- Drives the first gear stage of a robot's turning base, straight from a servo motor.
- Datum: the motor's flange face; distances run along the shaft.
- Shaft: 22 mm, from a shoulder at 8 mm to its end at 57 mm, with a 6 mm key standing 2.5 mm proud and an M6 thread in the end.
- Mating gear: 86 teeth, module 2, 20° pressure angle, 16 mm wide, from 66 to 82 mm. Its axis is 109 mm from the motor's.
- The motor is lowered in with the pinion on, into a greased well 60 mm wide.
- Torque: 4.8 N m steady, 11 N m at peak, often reversed. Speed: 3,000 rpm.
- 300 a year.

Centre distance and mating gear leave one tooth count: 109 - 86 = 23 at module 2. The tips then measure 50 mm and pass the well.

The mating gear lies beyond the shaft's end, so the pinion is a 76 mm sleeve with its teeth at the far end. They are 20 mm wide, from 64 to 84 mm, and overlap the gear by 2 mm each side, so small errors in height don't shorten the contact. The hub is 36 mm across, below the 41 mm root circle, so the hob runs out freely.

At 11 N m the tooth force is 11 / 0.023 = 480 N, about 45 MPa in bending. Wear under constant reversing matters more, so I take 42CrMo4 and induction-harden the teeth. The bore is ground afterwards and the keyway broached right through. A screw and washer on the end hold the pinion against the shoulder. The overhang loads the motor's front bearing, which has to be checked against the motor's radial rating.

The model, in CadQuery:

```python
"""Pinion. z = 0 lies on the shoulder of the motor's shaft."""

import math
import cadquery as cq

LEAD_IN = 0.5  # chamfer at the mouth of a seat
MOTOR_SHAFT = 22
MOTOR_KEY = 6
KEYWAY_DEEP = 2.8
MODULE = 2
PINION_TEETH = 23
BACKLASH = 0.1
PINION_W = 20
PINION_L = 76
PINION_HUB_D = 36


def polar(radius, angle):
    return radius * math.cos(math.radians(angle)), radius * math.sin(math.radians(angle))


def gear_outline(plane, teeth):
    """Involute teeth at 20 degrees, one of them on +x."""
    pitch_r = MODULE * teeth / 2
    base_r, tip_r, root_r = pitch_r * math.cos(math.radians(20)), pitch_r + MODULE, pitch_r - 1.25 * MODULE
    involute = lambda r: math.tan(math.acos(base_r / r)) - math.acos(base_r / r)
    half = lambda r: math.degrees((math.pi * MODULE / 2 - BACKLASH) / (2 * pitch_r) + involute(pitch_r) - involute(max(r, base_r)))
    start = max(base_r, root_r)
    radii = [start + (tip_r - start) * k / 4 for k in range(5)]
    wire = plane.moveTo(*polar(root_r, -half(start)))
    for middle in (360 * k / teeth for k in range(teeth)):
        rising = [polar(r, middle - half(r)) for r in radii]
        falling = [polar(r, middle + half(r)) for r in reversed(radii)]
        wire = (
            wire.lineTo(*rising[0])
            .spline(rising[1:], includeCurrent=True)
            .threePointArc(polar(tip_r, middle), falling[0])
            .spline(falling[1:], includeCurrent=True)
            .lineTo(*polar(root_r, middle + half(start)))
            .threePointArc(polar(root_r, middle + 180 / teeth), polar(root_r, middle + 360 / teeth - half(start)))
        )
    return wire.close()


hub = cq.Workplane("XY").circle(PINION_HUB_D / 2).extrude(PINION_L - PINION_W)
gear = gear_outline(cq.Workplane("XY", origin=(0, 0, PINION_L - PINION_W)), PINION_TEETH).extrude(PINION_W)
keyway = cq.Workplane("XY").box(MOTOR_SHAFT / 2 + KEYWAY_DEEP, MOTOR_KEY, PINION_L, centered=(False, True, False))

pinion = (
    hub.union(gear)
    .faces("<Z")
    .workplane(origin=(0, 0, 0))
    .hole(MOTOR_SHAFT)
    .faces("<Z")
    .edges(cq.selectors.RadiusNthSelector(0))
    .chamfer(LEAD_IN)
    .cut(keyway)
)

result = pinion
```
